Design the arm that carries one motor of a six-rotor drone; 3,000 are needed a year, at low cost. Distances are radii from the frame's centre.

- Two plates clamp it from above and below, out to 120 mm. M3 screws pass at 60 mm (two, 13.5 mm to either side), 86 mm and 110 mm.
- Identical arms lie at 60° to either side in the same layer.
- A hexagonal circuit board, 66 mm across flats, fills the centre and must stay clear.
- The motor stands at 275 mm on a 30 mm base, with four M3 screws from below on a 19 mm circle. A 5.7 mm screw head on its axis reaches 1.2 mm below its seat.
- A cable cover 11 mm wide lies on top from 133 to 216 mm.
- Thrust is 16 N in steady hover and 38 N at peak.
- The propeller blows down on the arm.

Bending decides this part. The worst section is at the 110 mm screw hole: 38 N x 165 mm on 18.9 mm of net width. At 7 mm thick that gives 41 MPa, which phenolic laminate bears at about 100 MPa. Carbon would be far stiffer but dearer; here the motor rises about 5 mm in hover, and I accept that.

The shape is flat, so it is drilled and routed from sheet. The root widens into ears that butt against the neighbouring arms with a 0.2 mm gap, and stops 38 mm from the centre to leave 5 mm round the board. From there the arm narrows to 20 mm at radius 130 and 17 mm near the motor. That follows the falling moment, blocks less of the propeller's wash and still carries the cable cover.

The pad is 31 mm wide for the 30 mm base. An 8 mm hole clears the screw head on the axis. A window beyond the motor saves mass, with 1.6 mm corners for a 3 mm cutter.

CAD program (CadQuery, mm):

```python
"""Arm."""

from math import cos, radians, sin, tan
import cadquery as cq

MOTOR_R = 275
ARM_T = 7
M3_CLEAR = 3.2
WELL_AF = 76
ROOT_U, ROOT_V, POST_U, LOBE_NUT_U = 60, 13.5, 86, 110
ROOT_GAP, EAR_U = 0.2, 44  # the roots butt along their ears
SHANK = [(64, 19.5), (92, 12), (130, 10), (MOTOR_R - 32, 8.5)]  # u, half width
PAD = [(-11, 15.5), (10, 15.5), (28, 7)]  # u from the motor, half width
TIP_WINDOW = [(17, 7), (24, 3.5)]
ARM_CORNER, ARM_BLEND, WINDOW_CORNER = 2, 20, 1.6
MOTOR_PCD, SHAFT_WAY_D = 19, 8  # four M3 on a 19 mm circle


def polar(heading, u, v=0):
    """x, y of a point u out along a heading and v to its left."""
    a = radians(heading)
    return (u * cos(a) - v * sin(a), u * sin(a) + v * cos(a))


def mirrored(half):
    """A counter-clockwise outline from its half at +v."""
    return [(u, -v) for u, v in half] + half[::-1]


def on_shank(edge):
    """Whether an upright edge lies between the ears and the motor pad."""
    return SHANK[0][0] + 1 < edge.Center().x < MOTOR_R + PAD[0][0] - 1


MOTOR_HOLES = [polar(45 + 90 * k, MOTOR_PCD / 2) for k in range(4)]

ears = [(u, u * tan(radians(30)) - ROOT_GAP / 2 / cos(radians(30))) for u in (WELL_AF / 2, EAR_U)]
arm = (
    cq.Workplane("XY")
    .polyline(mirrored(ears + SHANK + [(MOTOR_R + u, v) for u, v in PAD]))
    .close()
    .extrude(ARM_T)
)
arm = arm.edges("|Z").filter(on_shank).fillet(ARM_BLEND)
arm = arm.edges("|Z").filter(lambda e: not on_shank(e)).fillet(ARM_CORNER)

window = (
    cq.Workplane("XY")
    .polyline(mirrored([(MOTOR_R + u, v) for u, v in TIP_WINDOW]))
    .close()
    .extrude(ARM_T)
    .edges("|Z")
    .fillet(WINDOW_CORNER)
)

result = (
    arm.cut(window)
    .faces(">Z")
    .workplane(origin=(0, 0, 0))
    .pushPoints(
        [(ROOT_U, -ROOT_V), (ROOT_U, ROOT_V), (POST_U, 0), (LOBE_NUT_U, 0)]
        + [(MOTOR_R + u, v) for u, v in MOTOR_HOLES]
    )
    .hole(M3_CLEAR)
    .pushPoints([(MOTOR_R, 0)])
    .hole(SHAFT_WAY_D)
)
```
